This is the tail fin of a robot fish. It beats 45° each way about an upright shaft, roughly once a second, and its rear should bend and lag so that it pushes water aft.

Measure x aft from the shaft's axis and height from the fin's middle line. The hub that drives it ends at x 30 and is 39 mm high and 10 mm thick. A stainless core plate, 1.52 mm thick, lies in the fin's middle plane. It runs from the hub to x 62, is 32 mm high at the hub and 28 at its end, and has four 6 mm holes at x 39 and 53, 7 mm above and below the line.

The fin may reach x 130 and 50 mm up or down. If it jams, the drive stalls at 1.7 N m. Pupils handle it, in chlorinated water. 150 a year.

A fin that bends every second and gets pushed into pool walls should be soft, so I take silicone and press it over the steel core. The mould parts in the fin's middle plane. The section is a lens whose ends the outline cuts off square. These edges, 2 to 6 mm thick, have no draft, but nothing undercuts and the rubber is soft, so it peels out of both halves.

It is 9 mm thick at the hub, a little less than the hub itself, 5.5 mm at x 70 and about 2 mm at the tip. The core stiffens the front. The last 53 mm, out to x 115, has no steel in it and bends freely. The outline sweeps up to a tip 44 mm above the line, with a lower lobe 32 mm below it.

Silicone holds poorly on bare steel, so it runs through the core's four holes and locks itself there. About 2 mm of rubber covers the core at its rear corners.

CAD program (FreeCAD, mm):

```python
"""Fin."""

import FreeCAD as App
import Part
from FreeCAD import Vector

FIN_PLATE_T = 1.52
KIT_HOLE = 3.2
HUB_T = 10
HUB_SLOT = 18
FIN_ROOT = 30
FIN_ROOT_H = 19.5
FIN_SCREW_Y = 24.5
FIN_SCREW_SPAN = 22
FIN_EDGE = [(52, 25), (78, 35), (102, 44), (112, 39), (112, 16), (104, -3), (97, -22), (82, -32), (54, -27)]  # x from the shaft and height above the fin's middle line, over the swept tip and round the lower lobe
FIN_SECTIONS = [(FIN_ROOT, 9, 26), (70, 5.5, 42), (116, 2.4, 56)]  # x, thickness, half height of the lens that it is cut from
FIN_PLATE_END, FIN_PLATE_H, FIN_KEY_D = 62, 14, 6


def make_fin_plate():
    """The fin's steel core, flat in x and y."""
    points = [
        Vector(HUB_SLOT + 0.3, -FIN_PLATE_H - 2, 0),
        Vector(FIN_ROOT + 3, -FIN_PLATE_H - 2, 0),
        Vector(FIN_PLATE_END, -FIN_PLATE_H, 0),
        Vector(FIN_PLATE_END, FIN_PLATE_H, 0),
        Vector(FIN_ROOT + 3, FIN_PLATE_H + 2, 0),
        Vector(HUB_SLOT + 0.3, FIN_PLATE_H + 2, 0),
    ]
    flat = Part.Face(Part.makePolygon(points + points[:1]))
    plate = flat.extrude(Vector(0, 0, FIN_PLATE_T))
    corners = [
        e for e in plate.Edges
        if abs(e.CenterOfMass.x - FIN_PLATE_END) < 1e-4 and abs(e.Length - FIN_PLATE_T) < 1e-4
    ]
    plate = plate.makeFillet(6, corners)

    holes = []
    for y in (-FIN_SCREW_SPAN / 2, FIN_SCREW_SPAN / 2):
        holes.append(Part.makeCylinder(KIT_HOLE / 2, FIN_PLATE_T + 2, Vector(FIN_SCREW_Y, y, -1)))
    for dx in (-7, 7):  # the rubber keys through these
        for y in (-7, 7):
            x = (FIN_ROOT + FIN_PLATE_END) / 2 + dx
            holes.append(Part.makeCylinder(FIN_KEY_D / 2, FIN_PLATE_T + 2, Vector(x, y, -1)))
    return plate.cut(holes)


def fin_skin():
    """Along x from the shaft, its height along y, its thickness about z = 0."""
    sections = []
    for x, thickness, height in FIN_SECTIONS:
        ellipse = Part.Ellipse(Vector(x, height, 0), Vector(x, 0, thickness / 2), Vector(x, 0, 0))
        sections.append(Part.Wire(ellipse.toShape()))
    lens = Part.makeLoft(sections, True, False)

    points = [Vector(x, y, 0) for x, y in [(FIN_ROOT - 1, FIN_ROOT_H - 0.2), *FIN_EDGE, (FIN_ROOT - 1, 0.2 - FIN_ROOT_H)]]
    edge = Part.BSplineCurve()
    edge.interpolate(points)
    outline = Part.Face(Part.Wire([edge.toShape(), Part.LineSegment(points[-1], points[0]).toShape()]))
    upper = outline.extrude(Vector(0, 0, HUB_T))
    lower = outline.extrude(Vector(0, 0, -HUB_T))
    return lens.common(upper.fuse(lower))


plate = make_fin_plate().translated(Vector(0, 0, -FIN_PLATE_T / 2))
fin = fin_skin().cut(plate)

result = fin
Part.show(result)
```
